- Carries an ROV's vertical thruster between the nose and the electronics pod, and keeps the two in line.
- Datum: the nose's rear face. The pod's front face is 50.5 mm aft of it.
- Two 3 mm dowels at each end, 4.5 mm either side of the middle, 17.5 mm above the hull axis. They are free in nose and pod and reach 4 mm into this part.
- Two tubes run from nose to pod, 25 mm either side of the hull axis and level with it. Their nuts draw nose and pod onto this part's end faces.
- Thruster: axis vertical, 25 mm aft of the datum. Its mounting face looks up, 15 mm above the hull axis, with a 13.5 mm boss 8 mm high.
- Two M2 × 8 screws from above on an 18 mm circle, on a line 30 degrees off the hull axis; the thruster's tapped holes are 3.7 mm deep.
- The propeller above moves water down or up past this part in a 44 mm tunnel.
- Thrust: about 1.5 N either way.
- Flooded, fresh and sea water. 30 a year.

The loads are small. What counts is that the two end faces are parallel and the dowels true, so the spine is milled from aluminium flat bar and its dowel holes are reamed in a jig.

It is 5 mm thick, which leaves 3 mm of each M2 × 8 screw for the thruster and sets the dowels at mid-thickness. The dowel holes are 2.98 mm for a press fit, so the dowels stay here when the front is taken apart.

The thruster's boss passes a 13.6 mm hole and centres it. At a width of 22 mm, 4.2 mm of metal is left each side of that hole at the underside, and 0.7 mm at the top, where the long edges are chamfered.

The width has a price: a 22 mm strip covers about 60 per cent of a 44 mm bore. The two upper long edges, which meet the water from the propeller, are chamfered 3.5 mm to ease it round.

CAD program (CadQuery, mm):

```python
"""Spine. X aft from the tunnel's axis, which is the thruster's, Z up from the thruster's face.

TUNNEL_AT, NOSE_BACK and POD_FRONT are stations on the hull, counted aft from 3.5 mm ahead of the nose's rear face.
"""

import math
import cadquery as cq

CLEARANCE = {2: 2.4, 3: 3.4, 4: 4.5}
TUNNEL_AT = 28.5
NOSE_BACK = 3.5
POD_FRONT = 54
SPINE_Z = 15
SPINE_WIDTH = 22
SPINE_CHAMFER = 3.5
SPINE_BORE = 13.6
MOUNT_THICK = 5
DOWEL_Y = 4.5
DOWEL_SEAT = 4.5
DOWEL_HOLES = (2.98, 3.1)  # pressed into the spine, free in nose and pod
MOUNT_PCD = 18
MOUNT_ANGLE = -30
BOTTOM = (True, True, False)


def polar(radius, angle):
    return radius * math.cos(math.radians(angle)), radius * math.sin(math.radians(angle))


DOWELS = [(side * DOWEL_Y, SPINE_Z + MOUNT_THICK / 2) for side in (-1, 1)]
MOUNT_SCREWS = [polar(MOUNT_PCD / 2, MOUNT_ANGLE + a) for a in (0, 180)]
SPINE_ENDS = (NOSE_BACK - TUNNEL_AT, POD_FRONT - TUNNEL_AT)

part = (
    cq.Workplane("XY", origin=(sum(SPINE_ENDS) / 2, 0, 0))
    .box(SPINE_ENDS[1] - SPINE_ENDS[0], SPINE_WIDTH, MOUNT_THICK, centered=BOTTOM)
    .edges("|X and >Z")
    .chamfer(SPINE_CHAMFER)
    .faces(">Z")
    .workplane(origin=(0, 0, 0))
    .hole(SPINE_BORE)
    .pushPoints(MOUNT_SCREWS)
    .hole(CLEARANCE[2])
)
for x in SPINE_ENDS:
    part = part.cut(
        cq.Workplane("YZ", origin=(x, 0, MOUNT_THICK / 2))
        .pushPoints([(y, 0) for y, _ in DOWELS])
        .circle(DOWEL_HOLES[0] / 2)
        .extrude(DOWEL_SEAT, both=True)
    )

result = part
```
